- One layer of the rotor core in a small four-pole tachogenerator, which measures a motor's speed up to 2,000 rpm.
- Stack: 12 mm long, pressed on a hub of 34.04 mm diameter.
- Around it: magnets with their faces on a 61 mm circle; no contact allowed.
- Flux: 0.12 mWb a pole, steady in the magnets and so alternating in the rotor at up to 67 Hz. The signal should stay proportional to speed, so the iron must stay far from saturation.
- Winding: 21 slots, each with 240 wires of 0.2 mm, laid in from outside over 0.25 mm liners and bonded to them with resin.
- Dry, up to about 80 °C.
- 72,000 a year.

Alternating flux calls for thin, insulated layers. The sheet is 0.5 mm M400-50A with a coat on both faces, and 24 make the stack. At 72,000 a year a compound die cuts bore, slots and outline in one stroke, so they stay true to each other.

The outside is 60 mm, for a gap of 0.5 mm to the magnets. The 34 mm bore is 0.04 mm under the hub, a press fit.

The slots are shallow. Their round bottoms end 23.4 mm from the axis and leave 6.4 mm of iron behind them. Half a pole's flux passes there: 0.06 mWb / (6.4 x 12 mm) = 0.8 T, well below saturation.

Teeth are 3 mm wide with parallel flanks. Their tips close each slot to a 2.2 mm mouth, wide enough to lay in the wire. The tips hold back only the wires beside the mouth; those under it could slip out between the tips, and the resin must keep them from flying out.

The part in FreeCAD (millimetres):

```python
"""Tacho sheet."""

from math import cos, radians, sin, tan

import FreeCAD as App
import Part
from FreeCAD import Vector

CORE_SHEET = 0.5
SLOTS = 21
TOOTH_W = 3
SLOT_ROOT_R = 21.2
SLOT_MOUTH = 2.2
TACHO_HUB_D = 34
TACHO_D = 60
TACHO_ROOT_R = 25.7
TACHO_SLOT_TOP = 28.5
SLOT_ANGLE = 180 / SLOTS  # between a slot's middle and its flank


def slot_bottom(root, inset=0.0):
    """The radius of a slot's round bottom about its centre, root, and the point where it meets the flank."""
    r = root * sin(radians(SLOT_ANGLE)) - TOOTH_W / 2 - inset
    return r, root - r * sin(radians(SLOT_ANGLE)), r * cos(radians(SLOT_ANGLE))


def slot_outline(top, inset=0.0, mouth=0.0, root=SLOT_ROOT_R):
    """A slot along +x between parallel teeth."""
    r, x, y = slot_bottom(root, inset)
    wide = y + (top - x) * tan(radians(SLOT_ANGLE))
    points = [Vector(x, -y, 0), Vector(top, -wide, 0)]
    if mouth:
        points += [
            Vector(top, -mouth / 2, 0),
            Vector(top + 3, -mouth / 2, 0),
            Vector(top + 3, mouth / 2, 0),
            Vector(top, mouth / 2, 0),
        ]
    points += [Vector(top, wide, 0), Vector(x, y, 0)]
    bottom = Part.Arc(points[-1], Vector(root - r, 0, 0), points[0]).toShape()
    return Part.Face(Part.Wire(Part.makePolygon(points).Edges + [bottom]))


def all_slots(slot):
    return [slot.rotated(Vector(0, 0, 0), Vector(0, 0, 1), i * 360 / SLOTS) for i in range(SLOTS)]


def tacho_slot(inset=0.0, mouth=0.0):
    return slot_outline(TACHO_SLOT_TOP - inset, inset, mouth, TACHO_ROOT_R)


bore = TACHO_HUB_D
outside = TACHO_D
thickness = CORE_SHEET
slot = tacho_slot(mouth=SLOT_MOUTH).extrude(Vector(0, 0, thickness))

disc = Part.makeCylinder(outside / 2, thickness)
disc = disc.cut(Part.makeCylinder(bore / 2, thickness))
disc = disc.cut(all_slots(slot))

result = disc
Part.show(result)
```
